- Carries the far end of a 5 mm drive shaft where it passes through a sheet wall to a belt pulley.
- Datum: the shaft axis at the wall's inner face.
- Wall: 1.5 mm thick, with a 22.2 mm hole on the axis and four 3.4 mm holes on a 26 mm square. The opposite wall has the same pattern for the motor.
- Outside it lies a second 1.5 mm plate, with a 13 mm hole on the axis and the same four holes. M3 × 6 screws come in through both plates.
- Two ball bearings, 5 × 16 × 5, are to be used.
- The belt pulls with 30 N across the shaft, 10.25 mm outside the datum.
- Room inside the wall: 20 mm deep, 39 mm square about the axis. On one side the sheet turns inward, with its face 19.5 mm from the axis and an inside bend radius of 1.5 mm, so against the wall only 36 mm square is flat.
- Indoors, dry; 1,500 a year.

The wall is already cut for a motor, so I give the block a motor's face: 35 mm square, a 22 mm pilot to centre it, and four M3 holes on 26 mm. The screws reach 3 mm into it.

Both bearings sit side by side in one 16 mm bore. The pilot is 1.5 mm high and fills the wall, so the bore can start at the outer plate and the bearings come as near to the belt as they can. That plate's 13 mm hole shuts them in. At the other end a 1.5 mm lip with the same opening stops them, and the body needs only 10 mm of depth.

The outer bearing's centre lies 11.25 mm from the belt, so it carries 30 × 16.25 / 5 = 98 N and the inner one 68 N, light work for this size. I mill the block from 6061-T6. Pilot and bore open to the same side, so one clamping can keep them true to each other.

The part in OpenSCAD (millimetres):

```openscad
// Bearing block.

$fn = 96;
eps = 0.01;

CHAMFER = 0.4;  // lead-in on shafts and seats
SHEET = 1.5;  // folded steel

// NEMA 14 motor face
MOTOR_WIDTH = 35;
MOTOR_PITCH = 26;
MOTOR_SCREW = 3;
MOTOR_PILOT = 22;

BLOCK_T = 10;
BLOCK_R = 3;
BEARING_D = 16;
BEARING_W = 5;
BEARING_LIP = 13;

module block() {
    translate([0, 0, -BLOCK_T])
        linear_extrude(BLOCK_T)
            offset(r = BLOCK_R)
                square(MOTOR_WIDTH - 2 * BLOCK_R, center = true);
}

// Locating boss, chamfered at its top rim
module pilot() {
    translate([0, 0, -1])
        hull() {
            cylinder(d = MOTOR_PILOT, h = 1 + SHEET - CHAMFER);
            cylinder(d = MOTOR_PILOT - 2 * CHAMFER, h = 1 + SHEET);
        }
}

// Room for two bearings, with a lead-in at the top
module bearing_seat() {
    translate([0, 0, SHEET - 2 * BEARING_W])
        cylinder(d = BEARING_D, h = 2 * BEARING_W + eps);
    translate([0, 0, SHEET - CHAMFER - eps])
        cylinder(r1 = BEARING_D / 2 - eps, r2 = BEARING_D / 2 + CHAMFER + eps,
                 h = CHAMFER + 2 * eps);
}

module screw_holes() {
    for (x = [-1, 1], y = [-1, 1])
        translate([x * MOTOR_PITCH / 2, y * MOTOR_PITCH / 2, -BLOCK_T - eps])
            cylinder(d = MOTOR_SCREW, h = BLOCK_T + 2 * eps);
}

// has the face of a NEMA 14 motor
module housing() {
    difference() {
        union() {
            block();
            pilot();
        }
        bearing_seat();
        translate([0, 0, -BLOCK_T - eps])
            cylinder(d = BEARING_LIP, h = BLOCK_T);
        screw_holes();
    }
}

housing();
```
